- Closes a small gearbox beside a toy's driven wheel and carries the axle next to that wheel.
- Datum: wheel axle; positions (forward, up); "out" from the toy's middle.
- Case: rim 17.4 out; 1.4 mm dowels at (7.3, 16.5) and (-13.2, 2.8); screw bosses at (10.6, 14) and (-13.3, 15.3). The two mouldings may differ by 0.13 mm between dowels.
- Pins, 1 mm, ending 17.9 out: (-2.92, 6.25), (-9.40, 8.61), (-5.15, 14.05), (8.04, 6.28). Their gears end 13.9, 15.5, 17.1 and 15.4 out.
- Motor at (1.62, 15.37), face 15.6 out; its pinion's teeth, 4.4 mm across, end 17.25 out, and its 2.4 mm hub ends 19.0 out with a gate stub of up to 0.5.
- Axle 1.5 mm, also borne by the case from 9.3 to 10.75 out, collar ending 14.4 out; wheel hub from 18.6 out, tyre 18 mm across from 19.0 to 23.0 out. Wheel load 1 N.
- Chassis screw boss: 13 behind, 21.5 out, top 1.5 below.
- A sliding bar's wing, top 0.4 above the axle, 3.7 to 8.5 forward at mid-stroke, must not lift. The bar slides 0.7 each way, and ahead of the wing it is 1.0 thicker.
- Yearly need: 100,000.

With the hub only 1.2 mm beyond the case's rim, the cover can be just 1.0 mm thick there. ABS, moulded along the pins, allows that together with all the bosses inside.

The case already places the pins. My 1.15 mm blind holes only back their ends, so they don't fight the case. For the same reason one dowel fits a round hole with 0.03 mm of play, and the far one a slot 0.4 mm longer, which absorbs the 0.13 mm.

The wheel overhangs, so the axle gets a boss 3.85 mm long with the skin included. At about 1.7 N that is 0.3 MPa on plain greased ABS.

A cap bulges out over the pinion and clears its end by 0.8 mm, more than the gate stub. A small post stops the motor's face. A ledge passes 0.2 mm over the bar's wing, and a lug behind the tyre takes the chassis screw in an open slot, so the mould needs no slide.

The part in CadQuery (millimetres):

```python
"""Right gear cover. Sits on the case's dowels, takes the pins' outer ends, bears the axle beside the wheel, stops the motor and caps its pinion."""

from math import atan2, cos, degrees, radians, sin, tan
import cadquery as cq

DRAFT, FINE_DRAFT = 1.0, 0.55
ARM_TOP = 7.8
PLAY = 0.2
BAR_Z = ARM_TOP + PLAY
BAR_THIN = 1.4
FORK_X = 12.6
FORK_T = 2.8
AXLE_Y = -27.5
AXLE_D = 1.5
AXLE_COLLAR_W = 1.3
TYRE_D = 18.0
AXLE_Z = TYRE_D / 2
MODULE = 0.3
PINION_TEETH = 12
WHEEL_TEETH = 34
SHIFT = 0.3
STAGE, CRANK_REACH = MODULE * (PINION_TEETH + WHEEL_TEETH) / 2, MODULE * WHEEL_TEETH
TRAIN_ANGLES, CRANK_ANGLE = (115, 160, 52, 11), 38  # from each shaft to the next, from the axle up to the motor; the third wheel's tips clear the first pinion's by 0.6
PINION_W = 1.9
GEAR_W = 1.2
GEAR_STEP = 1.6
GEAR_X = 10.8
OUTPUT_W = 1.4
OUTPUT_HUB_D = 2.4
OUTPUT_HUB_L = 2.2
ECCENTRIC_W = 3.1
PIN_L = 10.0
PIN_X = 7.9
END_PLAY = 0.15
COVER_BORE = 1.15
GATE_ROOM = 0.8  # over the motor pinion's end, where its gate leaves a stub of up to 0.5
PIN_BOSS_D, TIP_ROOM = 2.9, 0.45  # the cover's bosses are relieved where the next wheel's tips pass
CAP_T = 0.8
COVER_X = 17.4
COVER_T = 1.0
CASE_OUTLINE = [(-6.7, -5.6, 0), (-6.7, 0.4, 0), (-8.3, 1.8, 0), (-16.2, 1.8, 6), (-16.2, 16.8, 4), (-7.5, 21.1, 8), (4.7, 20.4, 5), (15, 13.6, 5), (15, 3.1, 0),
                (12.9, 3.1, 0), (11, 0.2, 0), (11, -5.6, 0)]  # forward and up from the axle, corner radius
CASE_SCREWS, CASE_DOWELS, DOWEL_D = [(10.6, 14), (-13.3, 15.3)], [(7.3, 16.5), (-13.2, 2.8)], 1.4
DOWEL_PLAY, DOWEL_SLOT = 0.03, 0.4  # the dowel by the motor places the cover; the far one only clocks it, in a slot that takes up the mouldings' shrinkage
COVER_FOOT = (21.5, -40.5)
FOOT_Z = 7.5
FOOT_T = 1.2
FOOT_W = 4.2
MOTOR_X = 15.6
MOTOR_SHAFT_L = 2.6
CLEAR_D = 1.9
BOSS_D = 3.6


def polar(r, angle, about=(0, 0)):
    return about[0] + r * cos(radians(angle)), about[1] + r * sin(radians(angle))


SHAFTS = [(0, 0)]
for angle in TRAIN_ANGLES:
    SHAFTS.append(polar(STAGE, angle, SHAFTS[-1]))
CRANK = polar(CRANK_REACH, CRANK_ANGLE)
AXLE_COLLAR_X = GEAR_X + 0.1 + OUTPUT_HUB_L
GEAR_LEVELS = [GEAR_X + k * GEAR_STEP for k in range(3)]


def boss(place, d, z0, z1, taper=DRAFT):
    """A round boss of diameter d at z1, which widens by its draft toward z0."""
    root = d / 2 + abs(z1 - z0) * tan(radians(taper))
    way = 1 if z1 > z0 else -1
    cone = cq.Solid.makeCone(root, d / 2, abs(z1 - z0), cq.Vector(*place, z0), cq.Vector(0, 0, way))
    return cq.Workplane(obj=cone)


def bore(place, d, mouth, end, lead=0.2):
    """A straight hole from the height mouth up to the height end, with a lead-in."""
    hole = cq.Workplane("XY", origin=(*place, mouth)).circle(d / 2).extrude(end - mouth)
    if lead:
        hole = hole.union(cq.Workplane(obj=cq.Solid.makeCone(d / 2 + lead, d / 2, lead, cq.Vector(*place, mouth))))
    return hole


def rounded_plate(corners, z, thickness):
    """A plate through corners (x, y, radius), from height z."""
    plate = cq.Workplane("XY", origin=(0, 0, z)).polyline([c[:2] for c in corners]).close().extrude(thickness)
    for x, y, radius in corners:
        if radius:
            plate = plate.edges(cq.selectors.NearestToPointSelector((x, y, z + thickness / 2))).fillet(radius)
    return plate


def block(x0, x1, y0, y1, z0, z1, taper=DRAFT):
    """A rib or pad that rises, or hangs, from z0 to z1 with draft."""
    draw = 2 * abs(z1 - z0) * tan(radians(taper))
    return (
        cq.Workplane("XY", origin=((x0 + x1) / 2, (y0 + y1) / 2, z0))
        .rect(x1 - x0, y1 - y0)
        .workplane(offset=z1 - z0)
        .rect(x1 - x0 - draw, y1 - y0 - draw)
        .loft()
    )


def foot(screw, root):
    """A lug that lies on a chassis boss. Its screw slot opens along the pull, so the mould needs no slide."""
    x, y = screw
    lug = (
        cq.Workplane("XY", origin=(y - AXLE_Y, FOOT_Z + FOOT_T / 2 - AXLE_Z, root))
        .rect(FOOT_W + 0.1, FOOT_T + 0.04)
        .extrude(x + 1.7 - root, taper=0.5)
    )
    slot = (
        cq.Workplane("XZ", origin=(y - AXLE_Y, FOOT_Z - AXLE_Z - 0.5, x))
        .circle(CLEAR_D / 2)
        .extrude(-FOOT_T - 1)
        .polyline([(-CLEAR_D / 2, 0), (CLEAR_D / 2, 0), (CLEAR_D / 2 + 0.1, 3), (-CLEAR_D / 2 - 0.1, 3)])
        .close()
        .extrude(-FOOT_T - 1)
    )
    return lug.cut(slot)


heel, outside = FOOT_Z - AXLE_Z - 0.6, COVER_X + COVER_T
outline = [CASE_OUTLINE[0], (CASE_OUTLINE[0][0], heel, 1), (CASE_OUTLINE[3][0], heel, 0.5), *CASE_OUTLINE[4:]]
faces = [*(level + PINION_W + GEAR_W for level in GEAR_LEVELS), GEAR_X + 0.1 + OUTPUT_W + ECCENTRIC_W]
cap, wing = MOTOR_X + MOTOR_SHAFT_L + CAP_T + GATE_ROOM, BAR_Z + BAR_THIN + PLAY - AXLE_Z
near, far = CASE_DOWELS

part = rounded_plate(outline, COVER_X, COVER_T)
for shaft, face in zip([*SHAFTS[1:4], CRANK], faces):
    part = part.union(boss(shaft, PIN_BOSS_D, COVER_X, face + END_PLAY, taper=FINE_DRAFT))
    part = part.cut(bore(shaft, COVER_BORE, face + END_PLAY, PIN_X + PIN_L + 0.1))
for shaft in SHAFTS[2:4]:
    sweep = boss(shaft, MODULE * (WHEEL_TEETH + 2 - 2 * SHIFT) + 2 * TIP_ROOM, GEAR_X, COVER_X, taper=FINE_DRAFT)
    part = part.cut(sweep.cut(boss(shaft, STAGE, GEAR_X, COVER_X)))

axle_face = AXLE_COLLAR_X + AXLE_COLLAR_W + END_PLAY
part = part.union(boss(SHAFTS[0], BOSS_D, COVER_X, axle_face))
part = part.cut(bore(SHAFTS[0], AXLE_D + 0.1, axle_face, outside))
part = part.union(boss(polar(3.3, -20, SHAFTS[4]), 1.5, COVER_X, MOTOR_X))
part = part.union(boss(SHAFTS[4], OUTPUT_HUB_D + 2.6, outside, cap + 0.9))
part = part.cut(bore(SHAFTS[4], OUTPUT_HUB_D + 0.8, COVER_X, cap, 0))
part = part.union(block(3.6, 7.2, wing, wing + 1.2, COVER_X, FORK_X + FORK_T + PLAY))  # the ledge over the link bar's wing

part = part.cut(bore(near, DOWEL_D + DOWEL_PLAY, COVER_X, outside))
slot = (
    cq.Workplane("XY", origin=(*far, COVER_X))
    .slot2D(DOWEL_SLOT + DOWEL_D + DOWEL_PLAY, DOWEL_D + DOWEL_PLAY, degrees(atan2(near[1] - far[1], near[0] - far[0])))
    .extrude(COVER_T)
)
part = part.cut(slot)
slot_mouth = cq.selectors.BoxSelector((far[0] - 1, far[1] - 1, COVER_X - 0.1), (far[0] + 1, far[1] + 1, COVER_X + 0.1))
part = part.edges(slot_mouth).chamfer(0.2)

for screw in CASE_SCREWS:
    part = part.cut(bore(screw, CLEAR_D, COVER_X, outside, 0))
part = part.union(foot(COVER_FOOT, outside))

result = part
```
